This is the main water line of a copper cooling manifold, and 1,000 are needed a year. Each end enters a 22.1 mm socket 13 mm deep, and the two socket floors are 217 mm apart. Midway along, a riser's 14 mm pilot enters from above; 55.5 mm to either side of it, a drain fitting's 10 mm stem enters from below. All three must be located by this part, and none may project into the flow. It carries 18 l/min of glycol mix at 6.9 bar, below 2 m/s. Pipework hangs 200 N along it between supports 219 mm apart, and the riser brings in a 70 N sideways push, square to the tube, from 114 mm above the axis and 119.5 mm to one side of the riser.

Drawn copper tube, 22 x 2.5, is sawn to 217 mm so that it bottoms in both sockets. The 17 mm bore passes 18 l/min at 1.32 m/s. Even with the whole 200 N at mid-span, the plain tube sees 200 x 219 / 4 / 673 mm³ = 16 N/mm², against about 60 for copper softened by brazing. The push adds 70 x (219 / 4 + 119.5 / 2) = 8,000 N mm of sideways bending and 70 x 114 / 2 = 4,000 N mm of twist, which together bring it to about 21. The section at the riser's hole is weaker and has to be tested with the riser brazed in.

The 2.5 mm wall also serves as a seat for the three branches. One 14.1 mm hole is drilled on top at mid-length, and two of 10.1 mm on the opposite side, 53 mm from each end. Each goes through one wall only. The 0.1 mm play centres the pilot or stem and leaves a gap that draws in filler.

The part in CadQuery (millimetres):

```python
"""Header. The tube runs along z from one end at z = 0; -x is up, toward the riser."""

import cadquery as cq

TAP_X = 55.5
SLEEVE_X = 95.5  # from mid-length to the mouth of each end's socket
HEADER_D = 22
HEADER_WALL = 2.5
HEADER_BORE = HEADER_D - 2 * HEADER_WALL
GAP = 0.1  # capillary play of a brazed seat, on the diameter
RISER_SOCKET = dict(neck=18, reach=29, pilot=14)
TAP_STUB = dict(neck=14, reach=16, pilot=10)
ARM_REACH = 25
SLEEVE_DEPTH = 13
HEADER_L = 2 * (SLEEVE_X + SLEEVE_DEPTH)


def side_hole(d, z, way):
    """A hole that begins at the z axis, and runs out toward +x (way 1) or -x (way -1)."""
    return cq.Workplane("YZ", origin=(0, 0, z)).circle(d / 2).extrude(way * ARM_REACH)


result = (
    cq.Workplane("XY")
    .circle(HEADER_D / 2)
    .circle(HEADER_BORE / 2)
    .extrude(HEADER_L)
    .cut(side_hole(RISER_SOCKET["pilot"] + GAP, HEADER_L / 2, -1))
)
for x in (-TAP_X, TAP_X):
    result = result.cut(side_hole(TAP_STUB["pilot"] + GAP, HEADER_L / 2 + x, 1))
```
